Job: hold a vertical sampling needle at the end of a horizontal arm, so that users can change it by hand and find it at the same height and plumb again.

Datum: the arm's end face and axis.
- Arm: 5 mm round, with a vertical 2 mm pin hole 5 mm back from the end.
- Needle: 2.5 mm, its axis 5 mm beyond the arm's end. A crimped collar, 4 mm wide and 2 mm high, must rest with its underside 2.5 mm above the arm's axis. The needle is drawn out upward.
- Stock nylon thumb screw: M3 × 8, head 9 mm.

If the needle hits something it is pushed up with 30 N; at about that force it should slide rather than bend the arm. The part moves with the arm, so keep it light. Water and alcohol drip on it. 150 a year.

The needle should slip near 30 N, so a plastic screw pressing straight on it is enough. Finger torque of 0.05 N m gives 0.05 / (0.2 × 0.003) = 83 N. With two contacts at a friction of 0.2, that holds about 33 N, still to be tested.

The body is 10 mm acetal bar, 22.5 mm long: light, unharmed by water and alcohol, and easily turned and tapped. The arm is pressed 10 mm deep into a 4.95 mm bore. A spring pin across both stops the clamp turning on the arm, which would tilt the needle.

The needle's cross hole is 2.55 mm. A counterbore from above, 4.2 mm wide and 2.5 mm deep, has its floor where the collar must rest, so the collar sets the tip's height.

The screw enters along the arm's axis through about 6 mm of thread. Its head stays 1.75 mm clear of the body, so it always bears on the needle first.

The model, in CadQuery:

```python
"""Needle clamp. z runs outward along the arm's axis and y points up; z = 0 is the end that the arm enters, so the arm's end face lies at z = 10."""

import cadquery as cq

ARM_D = 5
CLAMP_D, CLAMP_L, CLAMP_NEEDLE, CLAMP_SEAT = 10, 22.5, 15, 10
CLAMP_PIN = 5  # a spring pin clocks the clamp on the arm
NEEDLE_D = 2.5
NEEDLE_COLLAR, COLLAR_SEAT = (4, 2), 2.5  # it lies on the floor of a counterbore in the clamp, and sets the tip's height

clamp = (
    cq.Workplane("XY")
    .circle(CLAMP_D / 2)
    .extrude(CLAMP_L)
    .edges("%CIRCLE")
    .chamfer(1)
    .faces(">Z")
    .workplane()
    .hole(3)
    .faces("<Z")
    .workplane()
    .hole(ARM_D - 0.05, CLAMP_SEAT)
    .copyWorkplane(cq.Workplane("ZX", origin=(0, CLAMP_D / 2, 0)))
    .pushPoints([(CLAMP_NEEDLE, 0)])
    .cboreHole(NEEDLE_D + 0.05, NEEDLE_COLLAR[0] + 0.2, COLLAR_SEAT)
    .pushPoints([(CLAMP_PIN, 0)])
    .hole(2)
)

result = clamp
```
